A wheel arm in a robot vacuum cleaner swings 26° on this pin. Measure along the pin from the arm's motor face, outward positive.

The arm's hub runs from −10.2 to 9, with a bore of 4.15 mm at its narrowest. The plastic chassis carries the pin on both sides in grooves 4.04 mm wide that open upward. Inboard there are two cheeks, −23 to −20.2 and −13.3 to −10.5, with open room behind them. Outboard there is one seat from 13.6, closed at 16.5. A plate holds the inboard end down.

The pin must not wander out of the arm or the grooves, and it goes into the arm before the arm goes into the chassis. Spring and wheel thrust load it with about 80 N. The swing is slow, in dust and some damp. We use 200,000 a year.

A plain 4 mm pin would carry the load but could creep inward out of its outer seat. A collar stops that: 7 mm across and 1.5 mm thick, starting at 9.2, which is 0.2 mm outside the arm's hub. Inward, it meets the arm, and the arm meets the chassis. Outward, the closed end of the seat stops the pin.

At 200,000 a year, cold heading is the natural way. The collar is upset from 4 mm wire in one blow, with no chips and no clips to fit. C10C is soft enough for that, and zinc plating protects it from damp.

The free span between the grooves is 24.1 mm. If all 80 N sat in its middle, 80 × 24.1 / 4 = 480 N mm gives 77 MPa, low for this steel. The pin runs from −23.5 to 16.3, so it fills both inboard cheeks and has 2.7 mm in the outer seat. Chamfers of 0.3 mm lead it through the arm.

CAD program (FreeCAD, mm):

```python
"""Pivot pin."""

import FreeCAD as App
import Part
from FreeCAD import Vector

PLAY = 0.2
LEAD_IN = 0.3
PIVOT_D = 4


def turned(*profile):
    """A profile (r, z) revolved about z."""
    points = [Vector(r, 0, z) for r, z in profile]
    face = Part.Face(Part.makePolygon(points + points[:1]))
    return face.revolve(Vector(0, 0, 0), Vector(0, 0, 1), 360)


def shaft(steps):
    (d0, z0, _), (d1, _, z1) = steps[0], steps[-1]
    corners = [(d / 2, z) for d, a, b in steps for z in (a, b)][1:-1]
    return turned((0, z0), (d0 / 2 - LEAD_IN, z0), (d0 / 2, z0 + LEAD_IN), *corners, (d1 / 2, z1 - LEAD_IN), (d1 / 2 - LEAD_IN, z1), (0, z1))


PIVOT_PIN = [(PIVOT_D, -23.5, 9 + PLAY), (7, 9 + PLAY, 10.7), (PIVOT_D, 10.7, 16.3)]  # its collar keeps it in; both ends lie in the chassis

result = shaft(PIVOT_PIN)
Part.show(result)
```
